Two of these, 600 a year, connect the flat case of a hand-operated high-vacuum gate valve to ISO-F100 pipework (ISO 1609): 165 mm outside, 102 mm bore for the centring ring, and eight M8 bolts on a 145 mm circle, straddling the centre lines. The back lies on a 4 mm stainless steel case wall with the same bore, 145 mm wide and with its closed end 68 mm from the port axis, and meets two 9.5 mm posts centred 77.25 mm either side of the port axis; 16.5 mm of depth is free in front of the wall. When the gate is shut it loads that wall with up to 1,600 N, between 54 and 61 mm from the axis, and the whole must stay tight to 2e-9 mbar l/s of helium, from 1e-9 mbar to 1 bar, and through baking at 150 °C.

The ISO-F100 joint fixes the outside, bore and bolt pattern, so what is left to choose is the depth and the back. I turn a plain disc from 304, which suits the vacuum and expands with the case wall when baked. Its flat back is brazed to the wall, so the two act as one plate. At 12 + 4 mm that plate is (16/4)³ = 64 times as stiff as the wall alone, just where the gate presses.

Twelve millimetres also gives the M8 threads 1.5 diameters of engagement. They are tapped right through, outside the vacuum, and the case wall lies behind them, behind two only in part, so bolts may enter 12 mm at most. The first hole lies 22.5° off the centre line. The front edges have 0.3 mm chamfers. The front face is ground after joining, because the heat can pull it out of flat.

CAD program (CadQuery, mm):

```python
"""Port flange. ISO-F100 face on top."""

import cadquery as cq

PORT_D, PORT_T, BORE, PORT_CIRCLE, PORT_HOLES, PORT_THREAD = 165, 12, 102, 145, 8, 8
PORT_START = 180 / PORT_HOLES  # the holes straddle the centre lines

flange = (
    cq.Workplane("XY")
    .circle(PORT_D / 2)
    .circle(BORE / 2)
    .extrude(PORT_T)
    .faces(">Z")
    .edges()
    .chamfer(0.3)
    .faces(">Z")
    .workplane(origin=(0, 0, PORT_T))
    .polarArray(PORT_CIRCLE / 2, PORT_START, 360, PORT_HOLES)
    .cskHole(PORT_THREAD, PORT_THREAD + 2 * 0.3, 90)
)

result = flange
```
